- The top of an outdoor robot, where users bolt their equipment: 10 kg at most.
- Datum: centre of the deck; x forward, y left, in mm.
- It lies on the top edges of two side plates, y ±115 to ±118, and on two cross members that start at x ±98. M4 nuts wait under it at x ±108, y ±108.
- End covers begin at x ±119.5, flush with its underside.
- Payload plates: M4 at x ±86, y ±96.
- Lidar: M3 on a 40 square centred at x 40, with two 2 mm pegs at x 8 and x 72.
- Users' cables come up near the middle through a grommet with a 20 mm neck.
- An antenna socket with a 6.35 mm thread goes above the radio at x -66, y -78. Some users add a second antenna.
- Must come off quickly for service. Sun and dust, no rain. 500 a year.

With support on all four sides, a flat plate is enough. In 2 mm 5052 the full 98 N on the very middle bends it about 1 mm, and a payload plate bolted at its corners bends it far less. So there are no ribs or folds: it is laser-cut, deburred and powder coated.

It measures 238 x 236 mm. That covers the side plates' edges and leaves a 0.5 mm seam to each cover. Four M4 screws at the corners release it.

The holes follow what bolts on: 4.5 mm for the payload plates, 3.4 mm for the lidar and 2.5 mm for its pegs. The grommet's 20 mm hole is at x -19, clear of the lidar. The antenna's hole is at x -59, y -86, with a spare 12 mm in front of it. Both are 6.8 mm, because the coat takes about 0.14 mm off the diameter and the 6.35 mm thread must still pass.

The part in CadQuery (millimetres):

```python
"""Deck."""

import cadquery as cq

M4_CLEAR = 4.5
BODY_W = 236
SCREW_Y = 108
DECK_L, DECK_T = 238, 2
DECK_SCREW_X = 108
PAYLOAD_PITCH, PAYLOAD_HOLE = (172, 192), M4_CLEAR
SENSOR_X, SENSOR_SQUARE, SENSOR_HOLE = 40, 40, 3.4
SENSOR_PIN_PITCH, SENSOR_PIN_HOLE = 64, 2.5
GROMMET_X = -19
GROMMET_HOLE = 20
ANTENNA_AT, SPARE_SMA_AT, SMA_HOLE = (-59, -86), (-47, -86), 6.8  # with room for the powder coat


def four(x, y):
    """A point and its mirror images in both axes."""
    return [(sx * x, sy * y) for sx in (1, -1) for sy in (1, -1)]


deck = (
    cq.Workplane("XY")
    .box(DECK_L, BODY_W, DECK_T, centered=(True, True, False))
    .edges("|Z")
    .fillet(1)
)

deck = (
    deck.faces(">Z")
    .workplane(origin=(0, 0, 0))
    .pushPoints(four(DECK_SCREW_X, SCREW_Y))
    .hole(M4_CLEAR)
    .rarray(*PAYLOAD_PITCH, 2, 2)
    .hole(PAYLOAD_HOLE)
    .pushPoints([(GROMMET_X, 0)])
    .hole(GROMMET_HOLE)
    .pushPoints([ANTENNA_AT, SPARE_SMA_AT])
    .hole(SMA_HOLE)
)

deck = (
    deck.faces(">Z")
    .workplane(origin=(SENSOR_X, 0, 0))
    .rarray(SENSOR_SQUARE, SENSOR_SQUARE, 2, 2)
    .hole(SENSOR_HOLE)
    .rarray(SENSOR_PIN_PITCH, 1, 2, 1)
    .hole(SENSOR_PIN_HOLE)
)

result = deck
```
